On the rear end of a servo motor's shaft, this part passes a nut's clamping force of about 3 kN from a resolver rotor to the bearing's inner ring. Measured from the rear face of that ring, which is 15.1 mm across with a 10 mm bore, the resolver's sleeve begins at 3.5 and is 13 mm across; the shaft between them is 10.01 mm at most. All of it turns at 6,300 rpm inside a 21 mm hole, and a tilted resolver would read false angles. The motor maker uses 2,000 a year.

Flat, parallel ends matter more than anything else here, because the nut would bend the shaft or tilt the resolver over a wedge-shaped ring. So the piece is drilled and parted from bar, then ground parallel to 3.5 mm.

The outside is 13 mm, the same as the resolver's sleeve. It bears on that face out to its edge, stays on the bearing's inner ring and clears the hole round it by 4 mm. Bright bar comes in that size, so the outside needs no turning.

The bore of 10.2 slips over the 10.01 mm shaft. That leaves 51 mm² of section, and 3 kN puts about 59 MPa into it, which free-cutting 11SMnPb30 carries easily.

CAD program (CadQuery, mm):

```python
"""Resolver spacer. Between the rear bearing and the resolver's rotor."""

import cadquery as cq

FLANGE_T = 9
HOUSING_L = 83
HOUSING_Z = FLANGE_T
SHIELD_Z = HOUSING_Z + HOUSING_L
NECK_D = 13
REAR_BEARING = (10, 15.1, 26, 8)  # bore, inner ring, outside, width
WALL_FRONT, WALL_REAR = 1, 15  # the shield's bearing wall, from its joint face
REAR_BEARING_Z = SHIELD_Z + WALL_FRONT
REAR_BEARING_END = REAR_BEARING_Z + REAR_BEARING[3]
RESOLVER_SEAT = 2.5
RESOLVER_Z = SHIELD_Z + WALL_REAR - RESOLVER_SEAT
SPACER_BORE, SPACER_L = 10.2, RESOLVER_Z - REAR_BEARING_END


def make_tube(outside, bore, length):
    return cq.Workplane("XY").circle(outside / 2).circle(bore / 2).extrude(length)


spacer = make_tube(NECK_D, SPACER_BORE, SPACER_L)

result = spacer
```
